- Carries a clip for a thin air conduit above a thick cable conduit, at two places on a robot arm.
- Datum: the mounting face.
- The thick conduit is Ø39 mm and runs 22 mm above the face. It must pass freely.
- Two M6 threads in the face, 58 mm apart across the conduit. The clamps beside it use M6 screws with heads seated 39 mm above the face, and the same screws should serve here.
- Those clamps leave 40 mm along the conduit.
- The clip stands on top: foot 16 × 22 mm, one M5 screw in its middle.
- Load: the tug of a moving conduit. Weld spatter.
- 2,000 a year.

The part has one section all along the conduit, so I extrude that section in 6063 and saw it into 38 mm pieces. That leaves 1 mm to the clamp on either side. Milling the arch from solid would turn nearly half of the metal into chips.

The opening is 41 mm wide and 42 mm high, with sloping shoulders. The conduit's top is at 22 + 19.5 = 41.5 mm, so it clears by 0.5 mm above and 1 mm at each side.

The legs are 17.5 mm thick and take Ø6.6 holes, 58 mm apart. Counterbores of Ø11 seat the heads 39 mm above the face, so the clamps' screws fit here too. The crown is 6 mm thick and tapped M5 right through for the clip.

Overall it is 76 mm wide and 48 mm high. After drilling it is tumbled and anodised.

CAD program (build123d, mm):

```python
"""Holder bridge."""

import math
from collections import namedtuple
from build123d import *

Round = namedtuple("Round", "plane d depth above cored fit island ramp", defaults=(0, 0, False, 0, 0))  # ramp: length of a 30 degree lead-in
Flat = namedtuple("Flat", "plane size r depth above", defaults=(0,))
Holes = namedtuple("Holes", "plane spots d depth kind through above", defaults=("drill", True, 0))
Hexagon = namedtuple("Hexagon", "plane across depth")
Notch = namedtuple("Notch", "plane length depth", defaults=(1.5,))  # a 90 degree V along the plane's x
Kerf = namedtuple("Kerf", "plane r")  # a saw cut on the plane, through the +y half of a hub
Slit = namedtuple("Slit", "plane length depth")  # a round-ended slot along the plane's x
PITCH = {3: 0.5, 4: 0.7, 5: 0.8, 6: 1.0, 8: 1.25, 10: 1.5, 12: 1.75, 16: 2.0}
MIDDLE = [(0, 0)]


def pz(z, way=1, x=0, y=0):
    return Plane((x, y, z), (1, 0, 0), (0, 0, way))


def polar(r, angle):
    return r * math.cos(math.radians(angle)), r * math.sin(math.radians(angle))


def ring(pcd, count, start=0):
    return [polar(pcd / 2, start + 360 * k / count) for k in range(count)]


def grid(a, b):
    return sorted({(i * a / 2, j * b / 2) for i in (-1, 1) for j in (-1, 1)})


def tapped(plane, spots, d, depth, through=False):
    return Holes(plane, spots, d, depth, "tap", through)


def clear(plane, spots, d, depth):
    """Medium clearance holes to ISO 273."""
    return Holes(plane, spots, {3: 3.4, 4: 4.5, 5: 5.5, 6: 6.6, 8: 9, 10: 11, 12: 13.5, 16: 18}[d], depth)


def spotface(holes, d, above):
    return Holes(holes.plane, holes.spots, d, 0, "spot", False, above)


EDGE = 0.3
KERF_W, SLIT_W = 1, 3  # widths of a Kerf and of a Slit
THICK_PITCH = 58
THICK_SEAT = 39
THICK_SPOTS = grid(0, THICK_PITCH)
BRIDGE_H, BRIDGE_W, BRIDGE_L = 48, 76, 38
BRIDGE_SCREWS = clear(pz(THICK_SEAT), THICK_SPOTS, 6, THICK_SEAT)
BRIDGE_CUTS = [BRIDGE_SCREWS, spotface(BRIDGE_SCREWS, 11, BRIDGE_H - THICK_SEAT), tapped(pz(BRIDGE_H), MIDDLE, 5, 7, True)]


def outline(points, plane=Plane.XY):
    """A face through (u, v) or (u, v, corner radius)."""
    face = Face(Wire.make_polygon([p[:2] for p in points]))
    for u, v, r in (p for p in points if len(p) == 3):
        face = face.fillet_2d(r, [face.vertices().sort_by_distance((u, v, 0))[0]])
    return plane * (face if face.normal_at().Z > 0 else -face)


def oblong(w, h, r, plane=Plane.XY):
    return outline([(i * w / 2, j * h / 2, r) for i, j in ((-1, -1), (1, -1), (1, 1), (-1, 1))], plane)


def hexagon(across, plane=Plane.XY):
    return outline(ring(across / math.cos(math.pi / 6), 6, 30), plane)


def half(points):
    """The half section (r, z) of a round piece."""
    return outline(points, Plane.XZ)


def spun(points, plane):
    return plane * Solid.revolve(half(points), 360, Axis.Z)


def on(holes):
    """The place of each hole of a pattern."""
    return [holes.plane.location * Pos(*spot) for spot in holes.spots]


def drill_size(holes):
    return {"tap": round(holes.d - PITCH.get(holes.d, 0) + 0.01, 1), "ream": holes.d - 0.2}.get(holes.kind, holes.d)


def drill_depth(holes):
    """Blind holes are drilled deeper than they are tapped or reamed."""
    return holes.depth + (0 if holes.through else {"tap": 2 * PITCH.get(holes.d, 0), "ream": 1}.get(holes.kind, 0))


def removed(feature):
    """The solids that a machined feature takes away."""
    if isinstance(feature, Hexagon):
        return [Solid.extrude((hexagon(2 * feature.across, feature.plane) - hexagon(feature.across, feature.plane)).face(), feature.plane.z_dir * -feature.depth)]
    if isinstance(feature, Notch):
        vee = outline([(0, -feature.depth), (feature.depth + 1, 1), (-feature.depth - 1, 1)], Plane.YZ.offset(-feature.length / 2))
        return [feature.plane * Solid.extrude(vee, (feature.length, 0, 0))]
    if isinstance(feature, Kerf):
        return [Solid.extrude(outline([(-feature.r, 0), (feature.r, 0), (feature.r, feature.r), (-feature.r, feature.r)], pz(feature.plane.origin.Z)), feature.plane.z_dir * KERF_W)]
    if isinstance(feature, Slit):
        with BuildSketch(mode=Mode.PRIVATE) as slot:
            SlotCenterPoint((feature.length / 2, 0), (feature.length, 0), SLIT_W)
        return [feature.plane * Solid.extrude(slot.face(), (0, 0, -feature.depth))]
    if isinstance(feature, Flat):
        return [Solid.extrude(oblong(*feature.size, feature.r, feature.plane.offset(-feature.depth)), feature.plane.z_dir * (feature.depth + feature.above))]
    r, floor = feature.d / 2, -feature.depth
    if isinstance(feature, Round):
        lead_in = [(r, -feature.ramp), (r + feature.ramp * math.tan(math.pi / 6), 0)] if feature.ramp else [(r, -EDGE), (r + EDGE, 0)]
        mouth = lead_in if feature.fit else [(r, feature.above)]
        return [spun([(feature.island / 2, floor), (r, floor), *mouth, (feature.island / 2, feature.above)], feature.plane)]
    core, deep = drill_size(feature) / 2, -drill_depth(feature)
    cone = [(0, deep - core / math.tan(math.radians((118 if feature.kind == "jig" else 140) / 2)))]
    end = [*cone, (core, deep), (core, floor)] if deep < floor else cone if feature.kind in ("drill", "jig") and not feature.through else [(0, floor)]
    hole = spun([*end, (r, floor), (r, feature.above), (0, feature.above)], Plane.XY)
    return [place * hole for place in on(feature)]


def machine(features):
    """Cuts seats, pockets and holes into the part that is being built."""
    for feature in features:
        add(removed(feature), mode=Mode.SUBTRACT, clean=False)


def bridge_section():
    """An arch over the thick conduit, as (y, z) points."""
    side = [(20.5, 34), (20.5, 0), (BRIDGE_W / 2, 0), (BRIDGE_W / 2, BRIDGE_H - 2), (BRIDGE_W / 2 - 2, BRIDGE_H)]
    return [(10, BRIDGE_H - 6), *side, *((-y, z) for y, z in side[::-1]), (-10, BRIDGE_H - 6)]


with BuildPart() as part:
    extrude(outline(bridge_section(), Plane.YZ), BRIDGE_L / 2, both=True)
    machine(BRIDGE_CUTS)

result = part.part
```
